- Needed: 50,000 a year of the hidden support that holds a plastic cover on a wet bathroom wall.
- Datum: middle of its back face; x along, y up, z into the room.
- Wall: three 4.2 mm screws, 312.5 mm apart, heads 8 × 3.5 mm. Holes may be 1 mm high or low, spacings 1 mm out. Gluing must also work.
- Cover: inside 688 × 23 mm, floor at z = 10. It swings in 13 ±2 mm to the left, then slides right.
- Once home, it offers six pockets (ledge at z = 8.4, y 11.9 to 14) at x = ±62.5, ±187.5, ±297.5, and eight hooks (12 long, y -8 to -6.5, z 4.7 to 8.4) at x = ±50, ±137, ±229, ±321. Stop its rib (z 7.2 to 10) at x = -28.
- An M3 × 8 set screw enters from below at x = -16, z = 6. Its 670 N thrust must not reach the cover.
- One outer ledge pulls forward with up to 180 N.

Daily water and a thread that must stay usable point to stainless steel. The carrier is a 1.5 mm channel in 304, 22 mm high, from a progressive die, with the M3 thread drilled and tapped afterwards. At 654 mm it leaves 17 mm at each end for the cover's slide.

Six tabs on the upper flange rise 3 mm, of which 2.1 mm stands in the pockets, and eight on the lower flange rise 4 mm in front of the hooks. A ledge bears in a tab's bend, 1.7 mm from the flange's mid-thickness: 180 × 1.7 / 3 = 102 MPa, well under the yield strength of about 230 MPa.

A tongue 24 mm wide folds back over the thread. The set screw seats on it, so its thrust stays in the steel, and the tongue's left edge is the stop.

Three pads, embossed 0.5 mm, bear on the tile or set the thickness of the glue. Two upright slots allow levelling by ±2 mm; the third lies lengthwise.

The part in FreeCAD (millimetres):

```python
"""Carrier."""

import math

import FreeCAD as App
import Part
from FreeCAD import Vector

SHEET, BEND_R = 1.5, 1.5
OUTER_R = BEND_R + SHEET
CARRIER_L, CARRIER_H, FLANGE = 654, 22, 7
UPPER_Y, LOWER_Y = CARRIER_H / 2, SHEET - CARRIER_H / 2  # the flanges' top faces
TRIM_R = 0.75  # corners of the punched outline
UPPER_X = (-297.5, -187.5, -62.5, 62.5, 187.5, 297.5)  # tabs of the upper flange
LOWER_X = (-321, -229, -137, -50, 50, 137, 229, 321)  # tabs of the lower flange
TAB_W, UPPER_RISE, LOWER_RISE = 8, 3, 4
TAB_FRONT = FLANGE + OUTER_R
NOTCH_R, NOTCH_Z = 2, 8.2  # centre mark for the fitter
FIXING_PITCH = 312.5
FIXINGS = ((-FIXING_PITCH, 90), (0, 90), (FIXING_PITCH, 0))  # place and slot angle
PAD_L, PAD_W, PAD_R, PAD_H = 18, 12, 4, 0.5
SLOT_L, SLOT_W = 9, 5.4
TONGUE_W, TONGUE_LEG = 24, 2.3  # folded back over the lower flange as the set screw's seat
SEAT_Y = LOWER_Y + 2 * BEND_R
LOCK_X, LOCK_Z = -16, 6  # the set screw's thread in the lower flange: its tongue stands clear of the middle wall screw's head
LOCK_D = 3

X_AXIS, Y_AXIS, Z_AXIS = Vector(1, 0, 0), Vector(0, 1, 0), Vector(0, 0, 1)


def edges_along(shape, axis):
    """Straight edges of the shape that run parallel to the axis."""
    return [
        e
        for e in shape.Edges
        if isinstance(e.Curve, Part.Line) and e.Curve.Direction.cross(axis).Length < 1e-6
    ]


# Channel
inside_w = CARRIER_H - 2 * SHEET
inside = Part.makeBox(
    CARRIER_L, inside_w, FLANGE, Vector(-CARRIER_L / 2, -inside_w / 2, SHEET)
)
inside = inside.makeFillet(
    BEND_R, [e for e in edges_along(inside, X_AXIS) if e.CenterOfMass.z < FLANGE / 2]
)
carrier = Part.makeBox(
    CARRIER_L, CARRIER_H, FLANGE, Vector(-CARRIER_L / 2, -CARRIER_H / 2, 0)
)
carrier = carrier.makeFillet(
    OUTER_R, [e for e in edges_along(carrier, X_AXIS) if e.CenterOfMass.z < FLANGE / 2]
)
carrier = carrier.cut(inside)
carrier = carrier.makeFillet(
    TRIM_R, [e for e in edges_along(carrier, Y_AXIS) if e.CenterOfMass.z > FLANGE / 2]
)

# Tabs, turned up from both flanges
diagonal = math.sqrt(0.5)
side = -TAB_W / 2
tabs = []
for y, rise, row in ((UPPER_Y, UPPER_RISE, UPPER_X), (LOWER_Y, LOWER_RISE, LOWER_X)):
    bend_y = y + BEND_R
    outer_bend = Part.Arc(
        Vector(side, y - SHEET, FLANGE),
        Vector(side, bend_y - OUTER_R * diagonal, FLANGE + OUTER_R * diagonal),
        Vector(side, bend_y, TAB_FRONT),
    )
    leg = Part.makePolygon([
        Vector(side, bend_y, TAB_FRONT),
        Vector(side, y + rise, TAB_FRONT),
        Vector(side, y + rise, TAB_FRONT - SHEET),
        Vector(side, bend_y, TAB_FRONT - SHEET),
    ])
    inner_bend = Part.Arc(
        Vector(side, bend_y, TAB_FRONT - SHEET),
        Vector(side, bend_y - BEND_R * diagonal, FLANGE + BEND_R * diagonal),
        Vector(side, y, FLANGE),
    )
    root = Part.LineSegment(Vector(side, y, FLANGE), Vector(side, y - SHEET, FLANGE))
    profile = Part.Wire(
        [outer_bend.toShape(), *leg.Edges, inner_bend.toShape(), root.toShape()]
    )
    tab = Part.Face(profile).extrude(Vector(TAB_W, 0, 0))
    tab = tab.makeFillet(TRIM_R, edges_along(tab, Z_AXIS))
    tabs += [tab.translated(Vector(x, 0, 0)) for x in row]
carrier = carrier.multiFuse(tabs)

# Tongue, folded back
side = LOCK_X - TONGUE_W / 2
outer_bend = Part.Arc(
    Vector(side, LOWER_Y - SHEET, FLANGE),
    Vector(side, LOWER_Y + BEND_R, FLANGE + OUTER_R),
    Vector(side, SEAT_Y + SHEET, FLANGE),
)
leg = Part.makePolygon([
    Vector(side, SEAT_Y + SHEET, FLANGE),
    Vector(side, SEAT_Y + SHEET, FLANGE - TONGUE_LEG),
    Vector(side, SEAT_Y, FLANGE - TONGUE_LEG),
    Vector(side, SEAT_Y, FLANGE),
])
inner_bend = Part.Arc(
    Vector(side, SEAT_Y, FLANGE),
    Vector(side, LOWER_Y + BEND_R, FLANGE + BEND_R),
    Vector(side, LOWER_Y, FLANGE),
)
root = Part.LineSegment(
    Vector(side, LOWER_Y, FLANGE), Vector(side, LOWER_Y - SHEET, FLANGE)
)
profile = Part.Wire(
    [outer_bend.toShape(), *leg.Edges, inner_bend.toShape(), root.toShape()]
)
tongue = Part.Face(profile).extrude(Vector(TONGUE_W, 0, 0))
tongue = tongue.makeFillet(
    TRIM_R,
    [e for e in edges_along(tongue, Y_AXIS) if e.CenterOfMass.z < FLANGE - TONGUE_LEG / 2],
)
carrier = carrier.fuse(tongue)

# Thread M3 x 0.5 in the lower flange: the set screw's thrust on the tongue stays in the steel
thread = Part.makeCylinder(
    LOCK_D / 2, CARRIER_H / 2, Vector(LOCK_X, LOWER_Y + BEND_R, LOCK_Z), -Y_AXIS
)
carrier = carrier.cut(thread)

# Centre notch
notch = Part.makeCylinder(NOTCH_R, UPPER_Y, Vector(0, 0, NOTCH_Z), Y_AXIS)
carrier = carrier.cut(notch)

# Pads, embossed toward the wall
pad_l, pad_w = PAD_L + 2 * PAD_H, PAD_W + 2 * PAD_H
pad = Part.makeBox(pad_l, pad_w, 2 * PAD_H, Vector(-pad_l / 2, -pad_w / 2, -PAD_H))
pad = pad.makeFillet(PAD_R + PAD_H, edges_along(pad, Z_AXIS))
pad_front = min(pad.Faces, key=lambda f: f.CenterOfMass.z)
pad = pad.makeChamfer(PAD_H, pad_front.Edges)
for x, _ in FIXINGS:
    carrier = carrier.fuse(pad.translated(Vector(x, 0, 0)))
    carrier = carrier.cut(pad.translated(Vector(x, 0, SHEET)))

# Screw slots
end_x, end_r = (SLOT_L - SLOT_W) / 2, SLOT_W / 2
outline = Part.Wire([
    Part.LineSegment(
        Vector(-end_x, -end_r, -SHEET), Vector(end_x, -end_r, -SHEET)
    ).toShape(),
    Part.Arc(
        Vector(end_x, -end_r, -SHEET),
        Vector(SLOT_L / 2, 0, -SHEET),
        Vector(end_x, end_r, -SHEET),
    ).toShape(),
    Part.LineSegment(
        Vector(end_x, end_r, -SHEET), Vector(-end_x, end_r, -SHEET)
    ).toShape(),
    Part.Arc(
        Vector(-end_x, end_r, -SHEET),
        Vector(-SLOT_L / 2, 0, -SHEET),
        Vector(-end_x, -end_r, -SHEET),
    ).toShape(),
])
slot = Part.Face(outline).extrude(Vector(0, 0, 2 * SHEET))
for x, angle in FIXINGS:
    turned = slot.rotated(Vector(0, 0, 0), Z_AXIS, angle)
    carrier = carrier.cut(turned.translated(Vector(x, 0, 0)))

result = carrier.removeSplitter()
Part.show(result)
```
